Hollow rotor of a milling spindle, 10,000 rpm. Positions in mm behind the gauge line, which is its front face.

- Tool: BT30 socket, 7:24, 31.75 mm; two drive keys 15.9 wide enter the face by 3.3.
- Outside: nut M48 x 1.5 to 21.5; 50 mm bearings at 35–75 and 155–187; gear, bore 49.982, at 200–219 with two 5 x 5 x 12 keys sunk 3; nut M50 x 1.5 at 219–238.
- Inside: a 19.98 mm gripper with four 6 mm balls. Ball centres: 67.2 empty, 63.7 clamped, 59.2 released. Clamped balls need a 20 mm bore; released ones must move out 2 mm.
- Disc springs, 31.5 mm outside, on a 3 mm seat at 100. The drawbar's 34.98 mm head must stop with its front at 217.85.
- Rear: a ring with an M38 x 1.5 spigot, 14.5 long, closes the end at 248.5.
- Loads: 24 N m, 1,500 N sideways at the nose, 8 kN axially at release.

The bore does most of the work. Behind the socket, a 24 mm recess lets the balls open, and a 45° ramp 2 mm long leads them into the 20 mm bore. The ramp ends at 62.5 mm, so the clamped balls at 63.7 mm sit on plain bore and can't be forced out. Further back the bore steps up to 32 mm for the springs and 35 mm for the drawbar's head; the step between them is the stop.

The socket is relieved by 0.1 mm on diameter in its middle, so the holder bears at both ends.

Outside, a 59 mm centre section gives both bearing pairs their shoulders. The key seats leave 6 mm of wall over the springs.

Balls and tools need hard surfaces on a tough core, so it is turned and bored from 16MnCr5, milled and case-hardened. Journals and nut threads are ground first, between plugs in the two ends. The socket, the ball bore and the 35 mm bore follow with the shaft running on its ground journals, which keeps them on one axis. That takes more than one holding: the socket opens to the front, but the 35 mm bore, where the drawbar's head has only 0.02 mm of play, can be reached only from the rear.

The model, in build123d:

```python
"""Shaft."""

from collections import namedtuple
from build123d import *

Groove = namedtuple("Groove", "mouth root z width")
Bearing = namedtuple("Bearing", "d width edge ball balls jet_angle")
EDGE = 0.5
RELIEF_W = 3
RELIEF_STEP = 2.3
UNDERCUT_W, UNDERCUT_STEP = 2, 0.6  # wheel run-out at a ground shoulder


def spaced(count, start=0):
    return [start + 360 * i / count for i in range(count)]


def on_rim(d, z, angles, rise=0):
    """Places on a diameter; a hole from there climbs toward the axis by `rise` degrees."""
    return [Rot(Z=a) * Pos(d / 2, 0, z) * Rot(Y=90 + rise) for a in angles]


FRONT_BEARING, REAR_BEARING = Bearing(80, 16, 1, 8.7, 19, 30), Bearing(72, 12, 0.6, 6.35, 25, 40)
BEARING_BORE = 50
SPACER_W = 8
ABUTMENT_D = 59
FRONT_PAIR_W, REAR_PAIR_W = (2 * b.width + SPACER_W for b in (FRONT_BEARING, REAR_BEARING))
JOURNAL_D = BEARING_BORE + 0.002  # js4, ground this tight in the measured bores
NOSE_Z, NOSE_NUT_Z, HOUSING_Z, FRONT_PAIR_Z, REAR_PAIR_Z = 10, 11.5, 32, 45, 165
END_RING_Z = 258.5
HOUSING_L = 173
NOSE_THREAD, NOSE_NUT_L = 48, 20
LABYRINTH_Z = NOSE_NUT_Z + NOSE_NUT_L
NOSE_SLOT_W, NOSE_SLOT_DEPTH = 16, 3.5
REAR_COVER_Z, FLINGER_Z = HOUSING_Z + HOUSING_L, REAR_PAIR_Z + REAR_PAIR_W
REAR_COVER_T = 4
FLINGER_L = REAR_COVER_Z + REAR_COVER_T - FLINGER_Z
SHIM_T = 1
GEAR_Z = FLINGER_Z + FLINGER_L + SHIM_T
GEAR_L = 19
KEY_W = 5
KEY_L = 12
KEY_SINK = 3
KEYWAY_L = 13
KEYSEAT_L = KEY_L + KEY_W
KEY_PLACES = on_rim(BEARING_BORE - 2 * KEY_SINK, GEAR_Z + KEYWAY_L / 2 - NOSE_Z, spaced(2))
GEAR_NUT_Z = GEAR_Z + GEAR_L
GEAR_THREAD = 50
END_THREAD, END_SPIGOT_L = 38, 14.5
SHAFT_L = END_RING_Z - NOSE_Z
GAUGE_D, TAPER, SOCKET_L, MOUTH_EDGE = 31.75, 7 / 24, 50, 1.3
EASED_FROM, EASED_TO, EASED_BY = 13, 29, 0.1  # the socket bears at its two ends
RECESS_D, RECESS_Z, RAMP_Z, GUIDE_BORE, SEAT_Z, SPRING_BORE, HEAD_BORE = 24, 52, 60.5, 20, 100, 32, 35
RAMP_L = (RECESS_D - GUIDE_BORE) / 2
SEAL_LEAD_IN = [(GUIDE_BORE, SEAT_Z - 2), (GUIDE_BORE + 1.3, SEAT_Z)]
JOURNAL_Z, FRONT_SHOULDER, REAR_SHOULDER = LABYRINTH_Z + 1 - NOSE_Z, FRONT_PAIR_Z + FRONT_PAIR_W - NOSE_Z, REAR_PAIR_Z - NOSE_Z
NOSE_RELIEF = Groove(NOSE_THREAD, NOSE_THREAD - RELIEF_STEP, JOURNAL_Z - RELIEF_W, RELIEF_W)
GEAR_RELIEF = Groove(JOURNAL_D, GEAR_THREAD - RELIEF_STEP, GEAR_NUT_Z - NOSE_Z - RELIEF_W, RELIEF_W)
END_RELIEF = Groove(END_THREAD, END_THREAD + UNDERCUT_STEP, SHAFT_L - END_SPIGOT_L - RELIEF_W, RELIEF_W)
JOURNAL_UNDERCUTS = [Groove(JOURNAL_D, BEARING_BORE - UNDERCUT_STEP, z, UNDERCUT_W) for z in (FRONT_SHOULDER - UNDERCUT_W, REAR_SHOULDER)]
STROKE = 8
NESTS = 30
DISC_T = 1.75
DISC_CONE = 0.7
PRELOAD = 0.15
NEST_FREE = 2 * DISC_T + DISC_CONE
NEST_FITTED = NEST_FREE - PRELOAD * DISC_CONE
SEAT_T = 3
STACK_Z, STACK_L = NOSE_Z + SEAT_Z + SEAT_T, NESTS * NEST_FITTED
STOP_Z = STACK_Z + STACK_L - STROKE - NOSE_Z  # the shaft's shoulder on which the drawbar's head ends its stroke


def sleeve(d, z0, z1, edge=EDGE):
    return [(d, z0, edge), (d, z1, edge)]


def socket_d(z):
    return GAUGE_D - TAPER * z


SHAFT = (
    [(NOSE_THREAD, 0, 1), (NOSE_THREAD, JOURNAL_Z), (JOURNAL_D, JOURNAL_Z, EDGE), (JOURNAL_D, FRONT_SHOULDER),
     *sleeve(ABUTMENT_D, FRONT_SHOULDER, REAR_SHOULDER), (JOURNAL_D, REAR_SHOULDER), (JOURNAL_D, GEAR_RELIEF.z),
     (GEAR_THREAD, GEAR_RELIEF.z + RELIEF_W), (GEAR_THREAD, SHAFT_L, 1)],
    [(GAUGE_D, 0, MOUTH_EDGE), (socket_d(EASED_FROM), EASED_FROM),
     *[(socket_d(z) + EASED_BY, z) for z in (EASED_FROM + 1.5, EASED_TO - EDGE)], (socket_d(EASED_TO), EASED_TO),
     (socket_d(SOCKET_L), SOCKET_L), (socket_d(SOCKET_L), RECESS_Z), (RECESS_D, RECESS_Z), (RECESS_D, RAMP_Z),
     (GUIDE_BORE, RAMP_Z + RAMP_L), *SEAL_LEAD_IN, (SPRING_BORE, SEAT_Z), (SPRING_BORE, STOP_Z, 0.3),
     (HEAD_BORE, STOP_Z), (HEAD_BORE, END_RELIEF.z, 0.3), (END_THREAD, END_RELIEF.z), (END_THREAD, SHAFT_L, EDGE)])


def half_section(outside, inside):
    corners = [*outside, *reversed(inside)]
    with BuildSketch(Plane.XZ) as sketch:
        Polygon(*[(d / 2, z) for d, z, *_ in corners], align=None)
        for d, z, *edge in corners:
            if edge:
                chamfer(sketch.vertices().sort_by_distance((d / 2, z))[0], edge[0])
    return sketch.sketch


def cut_grooves(*grooves):
    for mouth, root, z, width in grooves:
        low, high = sorted((mouth, root))
        revolve(half_section([(high, z), (high, z + width)], [(low, z), (low, z + width)]), Axis.Z, mode=Mode.SUBTRACT)


with BuildPart() as shaft:
    revolve(half_section(*SHAFT), Axis.Z)
    cut_grooves(NOSE_RELIEF, GEAR_RELIEF, END_RELIEF, *JOURNAL_UNDERCUTS)
    Box(BEARING_BORE, NOSE_SLOT_W, 2 * NOSE_SLOT_DEPTH, mode=Mode.SUBTRACT)
    with BuildSketch(*KEY_PLACES):
        SlotOverall(KEYSEAT_L, KEY_W)
    extrude(amount=KEY_W, mode=Mode.SUBTRACT)

result = shaft.part
```
